- Closes the rear of an open ball bin, 1,400 mm wide outside, on a towed picker.
- Datum: middle of the wall's rear face, at ground level.
- Behind it stand two 30 mm posts at ±680 mm, and a 30 mm cross bar from 309 to 339 mm up. Each post takes 4 mm rivets at 124, 210 and 296 mm, which also hold a corner angle inside.
- The side walls' inner faces are 698 mm from the middle.
- The fixed floor meets the wall inside with a lip: five 4 mm rivets, 216 mm up, at 0, ±300 and ±600 mm.
- The wall must start 108 mm up. Hooks above it come down to 317.8 mm.
- Load: up to 450 N downward from the floor, shared by its rivets, and balls knocking from inside.
- Rain; 30 a year.

450 N over five rivets is 90 N each, so strength isn't the problem. A top edge 1.4 m long that balls keep knocking is. I use 2 mm aluminium 5052 and bend the top edge over into a 16 mm rim, which keeps it straight.

The rim turns forward into the bin because the cross bar is behind. It is 1,394 mm long, 1 mm short of the side wall at each end. Its top is 316 mm up, just under the hooks.

The flat part covers the bin's full 1,400 mm, so the wall laps the ends of the side walls. Eleven 4.2 mm holes take the rivets: six at the posts and five for the floor. Laser cutting and one bend make the whole part, and this aluminium needs no paint outdoors.

CAD program (CadQuery, mm):

```python
"""Rear wall, drawn lying on its rear face: x runs across, y up from the ground, z forward into the bin."""

import math
import cadquery as cq

RIVET_HOLE = 4.2
BEAM = 30  # square tube of the picker's frame
LADDER_X = 705
BIN_FRONT = LADDER_X + BEAM
BIN_BACK = 1256
BIN_HALF = 700
BIN_FOOT = 108
BIN_RIM = 316
BIN_T = 2
RUNNER_Y = 680
RIM_WIDE = 16
CORNER_RIVETS = (124, 210, 296)
GATE_T = 3
GATE_TO = 255
GATE_SLOPE = 13
GATE_PIN_Z = 112
HAND_GAP = 100
GATE_HINGE = (60, 60, 2, 7, 19, 20)
FLOOR_STEP = 1
FLOOR_LIP = 22
FLOOR_RIVETS = (-600, -300, 0, 300, 600)


def cos(degrees):
    return math.cos(math.radians(degrees))


END_RIVETS = [(y, z) for y in (-RUNNER_Y, RUNNER_Y) for z in CORNER_RIVETS]
GATE_PIN = cq.Location((BIN_FRONT + BEAM + GATE_HINGE[3] / 2, 0, GATE_PIN_Z))
GATE = GATE_PIN * cq.Location((0, 0, 0), (0, 1, 0), -GATE_SLOPE) * cq.Location((0, 0, GATE_HINGE[3] / 2))
BIN_FLOOR = GATE * cq.Location((GATE_TO + HAND_GAP + 2 * BIN_T, 0, GATE_T + FLOOR_STEP - BIN_T))
FLOOR_LONG = (BIN_BACK - 3 * BIN_T - (BIN_FLOOR * cq.Location((0, 0, -BIN_T))).toTuple()[0][0]) / cos(GATE_SLOPE)
FLOOR_RIVET_Z = (BIN_FLOOR * cq.Location((FLOOR_LONG, 0, -BIN_T))).toTuple()[0][2] - FLOOR_LIP / 2

holes = END_RIVETS + [(y, FLOOR_RIVET_Z) for y in FLOOR_RIVETS]

bend_y = BIN_RIM - 2 * BIN_T  # the bend starts here, with the sheet's thickness as its inside radius
bend_z = 2 * BIN_T

wall = (
    cq.Workplane("XY")
    .moveTo(0, (BIN_FOOT + bend_y) / 2)
    .rect(2 * BIN_HALF, bend_y - BIN_FOOT)
    .pushPoints(holes)
    .circle(RIVET_HOLE / 2)
    .extrude(BIN_T)
)

rim = (
    cq.Workplane("YZ")
    .moveTo(bend_y, 0)
    .threePointArc(
        (bend_y + 2 * BIN_T * cos(45), bend_z - 2 * BIN_T * cos(45)),
        (BIN_RIM, bend_z),
    )
    .lineTo(BIN_RIM, RIM_WIDE)
    .lineTo(BIN_RIM - BIN_T, RIM_WIDE)
    .lineTo(BIN_RIM - BIN_T, bend_z)
    .threePointArc(
        (bend_y + BIN_T * cos(45), bend_z - BIN_T * cos(45)),
        (bend_y, BIN_T),
    )
    .close()
    .extrude(BIN_HALF - BIN_T - 1, both=True)
)

result = wall.union(rim)
```
